We need the block that fills the toes of a size 26 right prosthetic foot and holds the front end of its flat spring pack against lifting and sideways shift; a 2.5 mm rubber skin, shaped as a foot with five toes, is cast over it afterwards. Measured from the back of the heel and the floor, the pack is 40 mm wide, has its underside 5 mm up at x 186, bends up from there on a 61 mm radius to 14° at x 201, ends at x 225 with 13 mm corners (its upper spring at x 224) and is 4.2 mm thick at its tip, with two screw heads, 9.5 mm across and 2.75 mm high, under it at x 211, y ±8, and nuts above them. It slides in from the heel and presses down with up to 1,600 N near x 215, in wet shoes, and we need 1,500 blocks a year.

The block must look after the pack's steel edges yet still feel like a foot, so I cast it in polyurethane rubber, firmer than the skin. The outside follows the inside of the skin.

The pack comes in from the heel, so every pocket opens that way and the mould's core can be drawn out in the same direction. A 14° ramp carries the pack. Less the two screw-head slots, about 1,050 mm² bear 1,600 N, or 1.5 MPa on average. The load falls some 10 mm ahead of the middle of that area, so the pressure climbs to nearly 4 MPa at the front end. I therefore take rubber of 70 Shore A; a first block must still be pressed repeatedly with 1,600 N at x 215, to show that the steel's front edge doesn't cut into it. Walls 2.5 mm thick stand on both sides of the 40 mm width.

Ahead of about x 217 the toes are solid and close over the last 7 mm of the upper spring, which stops it lifting; the nuts stay behind that lip. The slots for the screw heads are 10 mm wide and leave about 0.7 mm below the heads. One more rib stands under the outer ball, and the big toe has an 11 mm hole from behind.

The model, in FreeCAD:

```python
"""Toe block, in the foot's place: x from the back of the heel, z from the floor.

The keel is the spring pack, and the sole spring is its lower spring.
"""

import math

import FreeCAD as App
import Part
from FreeCAD import Vector

FOOT_LENGTH = 260
RIM_Z = 69
SKIN = [
    (0, -5, -1, 18, 18, 21, 25, 25, 2.2, 2.2),
    (0.5, -14, 8, 9, 9, 21, 34, 42, 2, 2.4),
    (7, -22, 17, 2, 2, 21, 64, 76, 2, 2.8),
    (22, -32, 26, -1, -1, 21, 88, 94, 2.1, 2.8),
    (42, -38, 32, -1, -1, 21, 112, 114, 2.5, 2.6),
    (66, -39, 35, 0, 2, 21, 103, 120, 2.8, 3),
    (90, -40, 37, 0, 9, 21, 80, 110, 2.7, 3.7),
    (112, -44, 38, 0, 12, 19, 69, 86, 2.5, 4.2),
    (134, -50, 39, 0, 8, 16, 54, 77, 2.6, 4.5),
    (158, -56, 39, 0, 2, 13, 36, 62, 2.8, 4.6),
    (184, -59, 40, -1, -1, 10, 25, 46, 2.9, 4.2),
    (210, -58, 41, -1, -1, 9, 20, 37, 3.5, 4),
    (232, -53.5, 40, 0, 0, 8, 16.5, 29, 4.1, 4),
    (249, -50, 41, 0.5, 0.5, 8, 14, 26, 4.4, 4.2),
    (260, -47, 40.5, 0.5, 1.5, 8, 13, 24.5, 4.4, 4.4),
    (261, -45.5, 38, 6, 6, 8, 10, 13, 4.4, 4.4),
]
TOES = [(29.5, 12, 259.5), (8.5, 8.5, 257), (-8.5, 9.5, 252), (-26, 7.5, 243), (-41, 8.5, 233)]  # middle, half width, tip
CLEFTS = [17.5, 0.5, -18.5, -32.5]
TOES_FROM, TOE_ROUNDING, TOE_BLEND, CLEFTS_FROM, CLEFT_RUN, CLEFT_WIDTH = 150, 5, 1.3, 198, 52, 2.6
CLEFT_SHARE = (0.36, 0.15)  # of the height above and below the widest line
SHELL_WALL = 2.5
ROOM_END = [(256, -44.5, 37.5, 3.5, 4, 8, 11, 21.5, 4.4, 4.4), (257, -42.5, 35.5, 6, 6, 8, 9.5, 13, 4.4, 4.4)]
FLOOR_Z = 5
TOE_ROOTS = [(215, -60), (217, -21), (217, 21), (228, 42)]  # the toes are solid ahead of this line and close over the keel's tip
BIG_TOE_CORE = (247, 28.5, 12, 11)  # end, y, z, diameter
RIB_AT = (172, -37)  # the rib under the outer ball
SOLE_T, SOLE_TIP, SOLE_CORNER_R = 1.2, 225, 13
SOLE_BALL_W = 40
BALL_X, SOLE_ANGLE, SOLE_BEND_R = 186, 14, 60  # the arch falls to the ball, and the toe rises again at one angle
LEAF_TIP_T = 3
LEAF_TIP = 224
TOE_SCREW_X = 211
TOE_SCREW_Y = 8
TOE_HEAD_D = 9.5


def on_ramp(x, lift):
    """A place (x, z) on the keel's rising toe."""
    angle = math.radians(SOLE_ANGLE)
    ball = FLOOR_Z + lift + (SOLE_BEND_R + SOLE_T - lift) * (1 - 1 / math.cos(angle))
    return x, ball + (x - BALL_X) * math.tan(angle)


def faired(rows, steps):
    """Sections on a smooth curve along the rows."""
    ends = [[2 * a - b for a, b in zip(rows[i], rows[j])] for i, j in ((0, 1), (-1, -2))]
    net = [ends[0], *rows, ends[1]]
    spots = [(k, i / steps) for k in range(len(rows) - 1) for i in range(steps)] + [(len(rows) - 2, 1)]
    return [[(a * (1 - t) ** 3 + b * (3 * t**3 - 6 * t * t + 4) + c * (1 + 3 * t * (1 + t - t * t)) + d * t**3) / 6
             for a, b, c, d in zip(*net[k:k + 4])] for k, t in spots]


def half_section(y0, y1, mid, z0, z1, full, count):
    """Points (y, z) above or below the widest line, spread alike on every section."""
    fine = []
    for k in range(401):
        c, s = math.cos(k * math.pi / 400), math.sin(k * math.pi / 400)
        r = (abs(c) ** full + abs(s) ** full) ** (-1 / full)
        fine.append(((1 - c * r) / 2, s * r))
    run = [0]
    for a, b in zip(fine, fine[1:]):
        run.append(run[-1] + math.hypot(b[0] - a[0], (b[1] - a[1]) / 5))
    inner, i = [], 0
    for k in range(1, count):
        s = run[-1] * k / count
        while run[i + 1] <= s:
            i += 1
        share = (s - run[i]) / (run[i + 1] - run[i])
        inner.append([a + (b - a) * share for a, b in zip(fine[i], fine[i + 1])])
    return [(y0 + (y1 - y0) * across, mid + (z0 + (z1 - z0) * across - mid) * up) for across, up in (fine[0], *inner, fine[-1])]


def toed(x, y, z, mid, wall):
    """A point of a section, drawn back to the length of its toe and sunk where two toes meet; the toes are slimmer inside a wall."""
    (little, little_half, _), nose = TOES[-1], SKIN[-1][0]
    across = little + little_half * math.tanh((y - little) / little_half) if y < little else y
    tip = TOE_BLEND * math.log(sum(math.exp((t - TOE_ROUNDING * abs((across - c) / (half - wall / 2)) ** 2.6) / TOE_BLEND) for c, half, t in TOES))
    fade = min(max((x - CLEFTS_FROM) / CLEFT_RUN, 0), 1)
    cleft = sum(math.exp((1 - math.hypot(1, y - c)) / (CLEFT_WIDTH + 0.4 * wall)) for c in CLEFTS) * fade**2 * (3 - 2 * fade)
    back = (nose - tip) * (max(x - TOES_FROM, 0) / (nose - TOES_FROM)) ** 2
    return Vector(x - back, y, mid + (z - mid) * (1 - cleft * (CLEFT_SHARE[z < mid] + wall / 30)))


def spline(points, start, end):
    """A cubic edge through points at the parameters 0, 1, 2..., with the full derivatives at its ends."""
    last = len(points) - 1
    steps = [start, *[b - a for a, b in zip(points, points[1:])], end]
    bends = [b - a for a, b in zip(steps, steps[1:])]
    pivots = [2.0]
    for i in range(1, last + 1):
        pivots.append((4 if i < last else 2) - 1 / pivots[-1])
        bends[i] = bends[i] - bends[i - 1] * (1 / pivots[i - 1])
    bends[last] = bends[last] * (1 / pivots[last])
    for i in range(last - 1, -1, -1):
        bends[i] = (bends[i] - bends[i + 1]) * (1 / pivots[i])
    poles = [points[0], points[0] + start * (1 / 3), *[p - b for p, b in zip(points[1:-1], bends[1:-1])],
             points[-1] - end * (1 / 3), points[-1]]
    curve = Part.BSplineCurve()
    curve.buildFromPolesMultsKnots(poles, [4] + [1] * (last - 1) + [4], [float(k) for k in range(last + 1)], False, 3)
    return curve.toShape()


def lofted(rows, steps, count, wall):
    rings = []
    for x, y0, y1, sole0, sole1, mid, top0, top1, above, below in faired(rows, steps):
        ring = []
        for z0, z1, full, way in ((top0, top1, above, 1), (sole0, sole1, below, -1)):
            points = [toed(x, y, z, mid, wall) for y, z in half_section(y0, y1, mid, z0, z1, full, count)]
            start = Vector(0, 0, way * (points[1] - points[0]).Length)
            end = Vector(0, 0, -way * (points[-1] - points[-2]).Length)
            ring.append(spline(points, start, end))
        rings.append(ring)
    sides = Part.makeLoft([Part.Wire(ring) for ring in rings], False, False, False, 8)
    skin = Part.makeCompound([*sides.Faces, Part.Face(Part.Wire(rings[0])), Part.makeRuledSurface(*rings[-1])])
    skin.sewShape()
    return Part.Solid(skin.Shells[0])


def foot_room():
    """The room inside the skin."""
    w = SHELL_WALL
    rows = [(x + w * max(1 - x / 50, 0), y0 + w, y1 - w, s0 + w, s1 + w, mid, t0 - 1.15 * w, t1 - 1.15 * w, 1.02 * above, 1.04 * below)
            for x, y0, y1, s0, s1, mid, t0, t1, above, below in SKIN[1:-2]]
    slab = Part.makeBox(2 * FOOT_LENGTH, FOOT_LENGTH, RIM_Z - w, Vector(-FOOT_LENGTH / 2, -FOOT_LENGTH / 2, w))
    return lofted(rows + ROOM_END, 2, 40, w).common(slab)


def over_sole():
    """All that lies above the sole spring's underside, from the ball on."""
    angle, hollow_r, y = math.radians(SOLE_ANGLE), SOLE_BEND_R + SOLE_T, -FOOT_LENGTH / 2
    run, rise = hollow_r * math.sin(angle), hollow_r * (1 - math.cos(angle))
    back = Vector(BALL_X - run, y, FLOOR_Z + rise)
    front = Vector(BALL_X + run, y, FLOOR_Z + rise)
    bend = Part.Arc(back, Vector(BALL_X, y, FLOOR_Z), front).toShape()
    end_x, end_z = on_ramp(FOOT_LENGTH, 0)
    rest = Part.makePolygon([front, Vector(end_x, y, end_z), Vector(end_x, y, RIM_Z), Vector(back.x, y, RIM_Z), back])
    return Part.Face(Part.Wire([bend, *rest.Edges])).extrude(Vector(0, FOOT_LENGTH, 0))


def toe_pocket(roof):
    """The pocket for the keel's toe end."""
    back = BALL_X - SOLE_CORNER_R
    pocket = Part.makeBox(SOLE_TIP - back, SOLE_BALL_W, roof, Vector(back, -SOLE_BALL_W / 2, 0))
    corners = [e for e in pocket.Edges if e.CenterOfMass.x > SOLE_TIP - 0.01 and e.BoundBox.ZLength > roof / 2]
    pocket = pocket.makeFillet(SOLE_CORNER_R, corners).common(over_sole())
    # ways for the heads of the toe screws
    way_d, way_z, way_end = TOE_HEAD_D + 0.5, FLOOR_Z + 0.5, TOE_SCREW_X + 0.5
    ways = []
    for side in (-1, 1):
        y = side * TOE_SCREW_Y
        ways.append(Part.makeBox(way_end - back, way_d, roof - way_z, Vector(back, y - way_d / 2, way_z)))
        ways.append(Part.makeCylinder(way_d / 2, roof - way_z, Vector(way_end, y, way_z)))
    return pocket.fuse(ways).removeSplitter()


def toe_filling():
    """The solid toes, the pocket that holds the keel's toe end on all sides, and the rib beside it."""
    keel, (_, lateral), (_, medial) = SOLE_BALL_W / 2, TOE_ROOTS[0], TOE_ROOTS[-1]
    _, roof = on_ramp(LEAF_TIP, SOLE_T + LEAF_TIP_T)
    length = FOOT_LENGTH - BALL_X
    holder = Part.makeBox(length, 2 * keel, roof, Vector(BALL_X, -keel, 0))
    corners = [*TOE_ROOTS, (FOOT_LENGTH, medial), (FOOT_LENGTH, lateral), TOE_ROOTS[0]]
    toes = Part.Face(Part.makePolygon([Vector(x, y, 0) for x, y in corners])).extrude(Vector(0, 0, RIM_Z))
    ribs = [Part.makeBox(length, SHELL_WALL, RIM_Z, Vector(x, y - SHELL_WALL / 2, 0))
            for x, y in (RIB_AT, *[(BALL_X, side * (keel + SHELL_WALL / 2)) for side in (-1, 1)])]
    filling = holder.fuse([toes, *ribs]).removeSplitter()
    end, y, z, diameter = BIG_TOE_CORE
    core = Part.makeCylinder(diameter / 2, length, Vector(end - length, y, z), Vector(1, 0, 0))
    return filling.cut(toe_pocket(roof)).cut(core)


block = foot_room().common(toe_filling()).removeSplitter()

result = block
Part.show(result)
```
